The 24 V supply of a bench machine sits in a low box at the shelf's left end. The box's floor and its two end walls exist; you design the cover that closes it and carries the controls.

Datum is the middle of the floor, on the shelf, with y to the back. The end walls stand at x = ±62, are 165.2 mm long in y and 77.6 mm high, and have their upper corners rounded to 2 mm. The shelf is plywood and ends at x = -70 and y = -115.

Controls for the user: a latching stop button (22 mm thread, 40 mm head, contact block 30 x 36 mm and 42 mm deep), a start button and an isolator (22 mm each, with 29 mm collars), and a fuse holder (12 mm). Leads: a 20 mm battery socket, a 12 mm signal socket and two 12 mm glands. Terminals and a relay on the floor reach up to z = 27.

The stop button gets slapped, and splashes are likely. Five a year.

A hat of 2 mm aluminium, laser-cut and folded four times, gives top, front, back and both feet in one piece, stiff enough for a slap on the button.

It is 170 mm long and 80 mm high, so it slips over the end walls with 0.4 mm of play. At 130 mm it is wider than the box and overhangs each end wall by 3 mm, so drips fall clear of the joint. The feet are 18 mm wide, with two wood screws each; the front one ends 12 mm inside the shelf's edge.

The stop button sits alone at the front, at y = -52, where a hand finds it first. Start follows in the middle, with 17.5 mm between its collar and the stop button's head, and isolator and fuse side by side at the back. The contact block reaches down to z = 36, above everything on the floor.

These four leads leave through the back wall, away from the user. Holes are 0.4 mm over their threads.

CAD program (build123d, mm):

```python
"""Supply panel."""

from build123d import *

FAN_SOCKET_THREAD = 12
PANEL_W = 130
PANEL_L = 170
PANEL_H = 80
PANEL_T = 2
PANEL_FOOT = 18
PANEL_R = 2
PANEL_PLAY = 0.4
PANEL_SCREWS = [(x, y * (PANEL_L / 2 + 11)) for x in (-40, 40) for y in (-1, 1)]
PANEL_TOP_UNITS = {"Stop button": (0, -52, 22), "Start button": (0, 0, 22), "Isolator": (28, 45, 22), "Fuse holder": (-28, 45, 12)}  # x, y, thread
PANEL_BACK_UNITS = {"Battery socket": (-28, 32, 20), "Signal socket": (28, 32, 12), "Cable gland": (-12, 56, 12), "Fan gland": (12, 56, 12)}  # x, z, thread
WOOD_SCREW_CLEAR = 5.5
X, Y, Z = Vector(1, 0, 0), Vector(0, 1, 0), Vector(0, 0, 1)


def at(origin, z_dir=Z, x_dir=None):
    """A place whose z points along z_dir."""
    return Location(Plane(origin=origin, z_dir=z_dir) if x_dir is None else Plane(origin, x_dir, z_dir))


PANEL_SEATS = {name: at((x, y, PANEL_H)) for name, (x, y, _) in PANEL_TOP_UNITS.items()}
PANEL_SEATS |= {name: at((x, PANEL_L / 2, z), Y, X) for name, (x, z, _) in PANEL_BACK_UNITS.items()}
PANEL_THREADS = {name: unit[2] for name, unit in (PANEL_TOP_UNITS | PANEL_BACK_UNITS).items()} | {"Fan socket": FAN_SOCKET_THREAD}

wall, top, foot = PANEL_L / 2 - PANEL_T / 2, PANEL_H - PANEL_T / 2, PANEL_L / 2 + PANEL_FOOT
with BuildPart() as panel:
    with BuildSketch(Plane.YZ):
        with BuildLine():
            FilletPolyline((-foot, PANEL_T / 2), (-wall, PANEL_T / 2), (-wall, top), (wall, top), (wall, PANEL_T / 2), (foot, PANEL_T / 2), radius=PANEL_R + PANEL_T / 2)
            offset(amount=PANEL_T / 2)
        make_face()
        Rectangle(2 * foot, 2 * PANEL_H, mode=Mode.INTERSECT)
    extrude(amount=PANEL_W / 2, both=True)
    for name, seat in PANEL_SEATS.items():
        with Locations(seat):
            Hole((PANEL_THREADS[name] + PANEL_PLAY) / 2, PANEL_T + 1)
    with Locations(*[(x, y, PANEL_T) for x, y in PANEL_SCREWS]):
        Hole(WOOD_SCREW_CLEAR / 2, PANEL_T + 1)

result = panel.part
```
